A chiller's keypad needs a facing that hides the screw heads and flared openings in the plastic panel beneath, and carries the display's window; fingers and splashed coolant touch it, and 1,500 are needed a year. Measured right and up from a datum midway across the keypad and 31 mm above the lowest point of its flat face, the panel is flat out to 101 mm on each side and up to 93 mm, and its lower limit curves from −3.5 mm at the sides to −31 mm in the middle. Round keys of 11.5 mm stand through it at (−4, 24), (32, 24) and (52, 24), in panel openings that have flared to 13.8 mm at the surface, with triangular keys of 13 mm side at (49, 68), pointing up, and (49, 54), pointing down; the display, 48 × 19 mm, is at (10, 61) under a 53 × 22 mm lens lying flush with the panel, and five flush screws lie within 66 mm of the middle and 9 to 79 mm up.

The facing only has to cover and carry a lens, so a thin flat sheet is enough. I laser-cut it from 0.5 mm polycarbonate and glue it to the panel. It needs no tool of its own.

It is 200 mm wide and 92 mm high above the datum, with a lower edge that bows down 28 mm. That follows the flat area and stays inside it all round, so no edge is bent over a rounded corner, where it could peel. The sheet runs unbroken over all five screw heads.

The key openings are 0.3 mm larger than the keys on every side. A round one is 12.1 mm, which covers most of the 13.8 mm flare in the panel and still lets the key move freely.

The display opening is 48 × 19 mm. The lens behind is larger by 2.5 mm at each end and 1.5 mm above and below, and that border is where it is glued to the sheet.

The part in CadQuery (millimetres):

```python
"""Overlay."""

import cadquery as cq

DISPLAY_AT, DISPLAY, KEY_D = (10, 61), (48, 19), 11.5  # on the keypad's plane
ROUND_KEYS, ARROW_KEYS = [(-4, 24), (32, 24), (52, 24)], [((49, 68), 90), ((49, 54), -90)]


def key_outlines(grow, height):
    keys = cq.Workplane("XY").pushPoints(ROUND_KEYS).circle(KEY_D / 2 + grow).extrude(height)
    for place, turn in ARROW_KEYS:
        arrow = (
            cq.Workplane("XY", origin=(*place, 0))
            .transformed(rotate=(0, 0, turn))
            .polygon(3, 2 * (7.5 + 2 * grow))
            .extrude(height)
            .edges("|Z")
            .fillet(1 + grow)
        )
        keys = keys.add(arrow)
    return keys.combine()


overlay = (
    cq.Workplane("XY")
    .moveTo(100, 0)
    .lineTo(100, 92)
    .lineTo(-100, 92)
    .lineTo(-100, 0)
    .threePointArc((0, -28), (100, 0))
    .close()
    .extrude(0.5)
    .cut(key_outlines(0.3, 0.5))
    .cut(cq.Workplane("XY").center(*DISPLAY_AT).rect(*DISPLAY).extrude(0.5))
)

result = overlay
```
